- This is one long side member of a generator enclosure's steel base, 5,800 mm long. Datum: mid-length, inner face, foot.
- Cross members and end channels are welded to its inner face, floor plates along its top. The floor is 460 mm up.
- Wall feet stand at 460, reaching 100 mm out. Their M10 bolts are 80 out, at 0, ±280, ±330, ±585, ±686.25, ±787.5, ±1,220, ±1,652.5, ±1,753.75, ±1,855, ±2,110, ±2,160, ±2,415, ±2,465, ±2,670 and ±2,875.
- Pad: M20 anchors 80 out, at ±800 and ±2,400.
- A 114.3 mm fuel pipe passes at 1,290, 175 up. A 250 mm round pad, welded to the outside and to the pipe, seals the gap round it.
- It closes a leak basin whose floor is 75 up. It drains outward at 1,440, 90 up, into a 1 in threaded boss.
- Two lifting lugs are welded outside at ±1,680. The set weighs up to 18 t on four lugs, 44 kN each.
- Outdoors, in rain. Up to 430 mm is free outward.
- 60 a year.

The brief asks for a beam that also serves as basin wall, wall seat and pad foot. One 10 mm S235 plate, laser-cut, folded into a channel and painted, does all four without press tools.

- The flanges point outward. The back stays flat for welding the cross members and closing the basin, and every anchor and wall bolt can be reached from outside.
- The flanges are 120 mm wide, so the wall feet, which reach 100 mm, sit fully on steel.
- The 31 wall holes are tapped M10. The plate gives a thread one diameter deep, so no nuts are needed.
- The anchor holes are 22 mm for M20.
- Lifting: half of 18 t spread over 5.8 m is 15.2 N/mm. The 1,220 mm beyond each lug gives 11.3 kN·m, about 14 MPa in the 460 mm deep section.
- The fuel pipe's hole is 115.3 mm, 1 mm over the pipe.
- The 30 mm drain hole is centred 90 mm up, so its lower edge is level with the basin's floor and only a film of fuel stays behind.

The part in build123d (millimetres):

```python
"""Near channel. Folded plate, flanges outward; the near one has the fuel inlet and the basin's drain."""

from itertools import accumulate
from math import dist
from build123d import *

LENGTH = 5800
WIDTH = 3050
END, SIDE = LENGTH / 2, WIDTH / 2
BASE_H = 460
CHANNEL_T = 10
CHANNEL_R = 12
SIDE_FLANGE = 120
BASE_IN = SIDE + 65 - SIDE_FLANGE  # backs of the side channels
ANCHOR_X, ANCHOR_HOLE = (-2400, -800, 800, 2400), 22
DRAIN_AT = (1440, 90)
DRAIN_HOLE = 30
PIPE_4 = (114.3, 6)
INLET_AT = (1290, 175)
CORNER_W, NARROW_W, WIDE_W, JAMB_W = 460, 305, 610, 152.5
DOOR_W = 915
BAYS = [("Corner", CORNER_W), ("Narrow", NARROW_W), ("Switch", NARROW_W), ("Latch", JAMB_W), ("Door", DOOR_W), ("Hinge", JAMB_W),
        ("Narrow", NARROW_W), ("Wide", WIDE_W), ("Switch", NARROW_W), ("Latch", JAMB_W), ("Door", DOOR_W), ("Hinge", JAMB_W),
        ("Narrow", NARROW_W), ("Narrow", NARROW_W), ("Corner", CORNER_W)]
FAR_BAYS = [("Corner", CORNER_W), *[("Wide", WIDE_W)] * 8, ("Corner", CORNER_W)]
WALLS = NEAR_WALL, FAR_WALL = [[(kind, x + w / 2, w) for (kind, w), x in zip(row, accumulate((w for _, w in row), initial=-END))] for row in (BAYS, FAR_BAYS)]
FOOT_BOLT_OUT = -25
FOOT_BOLT_END = 25
CUT = Mode.SUBTRACT
WAY = {"X": (1, 0, 0), "Y": (0, 1, 0), "Z": (0, 0, 1)}


def across(axis, at):
    return {"X": Plane.YZ.offset(at), "Y": Plane.XZ.offset(-at), "Z": Plane.XY.offset(at)}[axis]


def grid(us, vs):
    return [(u, v) for u in us for v in vs]


def face_of(outline):
    """A face from corners (u, v) or (u, v, radius)."""
    points = [p[:2] for p in outline]
    clockwise = sum(a[0] * b[1] - b[0] * a[1] for a, b in zip(points, points[1:] + points[:1])) < 0
    with BuildSketch() as sketch:
        Polygon(*(points[::-1] if clockwise else points), align=None)
        for r in {p[2] for p in outline if len(p) > 2 and p[2]}:
            fillet([v for v in sketch.vertices() if any(p[2:] == (r,) and dist(p[:2], (v.X, v.Y)) < 1e-4 for p in outline)], r)
    return sketch.face()


def prisms(axis, outlines, start, end, mode=Mode.ADD):
    faces = [face_of(outline) for outline in outlines]
    with BuildSketch(across(axis, min(start, end))) as sketch:
        add(faces)
    extrude(sketch.sketch, abs(end - start), dir=WAY[axis], mode=mode)


def prism(axis, outline, start, end, mode=Mode.ADD):
    prisms(axis, [outline], start, end, mode)


def rounds(axis, d, start, end, at=((0, 0),), bore=0, mode=Mode.ADD):
    with BuildSketch(across(axis, min(start, end))) as sketch:
        with Locations(*at):
            Circle(d / 2)
            if bore:
                Circle(bore / 2, mode=CUT)
    extrude(sketch.sketch, abs(end - start), dir=WAY[axis], mode=mode)


def holes(axis, d, start, end, at=((0, 0),)):
    if at:
        rounds(axis, d, start, end, at, mode=CUT)


def folded(axis, path, t, start, end, r=None):
    """Sheet of thickness t to the left of a path, with bends of inside radius r (one thickness if left out)."""
    r = r or t
    lefts = [((a[1] - b[1]) / dist(a, b), (b[0] - a[0]) / dist(a, b)) for a, b in zip(path, path[1:])]
    near, far = [], []
    for (u, v), m, n in zip(path, lefts[:1] + lefts, lefts + lefts[-1:]):
        reach, hand = t / (1 + m[0] * n[0] + m[1] * n[1]), m[0] * n[1] - m[1] * n[0]
        radii = (0, 0) if m == n else (r + t, r) if hand > 0 else (r, r + t)
        near.append((u, v, radii[0]))
        far.append((u + (m[0] + n[0]) * reach, v + (m[1] + n[1]) * reach, radii[1]))
    prism(axis, near + far[::-1], start, end)


def foot_bolts(w, middle=True):
    """Along a panel's foot: one at each seam, and one in the middle of a wide panel; a jamb has one."""
    return [0] if w == JAMB_W else [FOOT_BOLT_END - w / 2, *([0] if middle and w > NARROW_W else []), w / 2 - FOOT_BOLT_END]


def side_bolts(wall):
    return [x + b for kind, x, w in wall for b in foot_bolts(w, wall == NEAR_WALL or kind == "Corner")]


wall = NEAR_WALL

with BuildPart() as channel:
    folded("X", [(-SIDE_FLANGE, 0), (0, 0), (0, BASE_H), (-SIDE_FLANGE, BASE_H)], CHANNEL_T, -END, END, CHANNEL_R)
    line = BASE_IN - SIDE + FOOT_BOLT_OUT
    holes("Z", 10, BASE_H - CHANNEL_T, BASE_H, grid(side_bolts(wall), [line]))
    holes("Z", ANCHOR_HOLE, 0, CHANNEL_T, grid(ANCHOR_X, [line]))
    if wall == NEAR_WALL:
        holes("Y", PIPE_4[0] + 1, -CHANNEL_T, 0, [INLET_AT])
        holes("Y", DRAIN_HOLE, -CHANNEL_T, 0, [DRAIN_AT])

result = channel.part
```
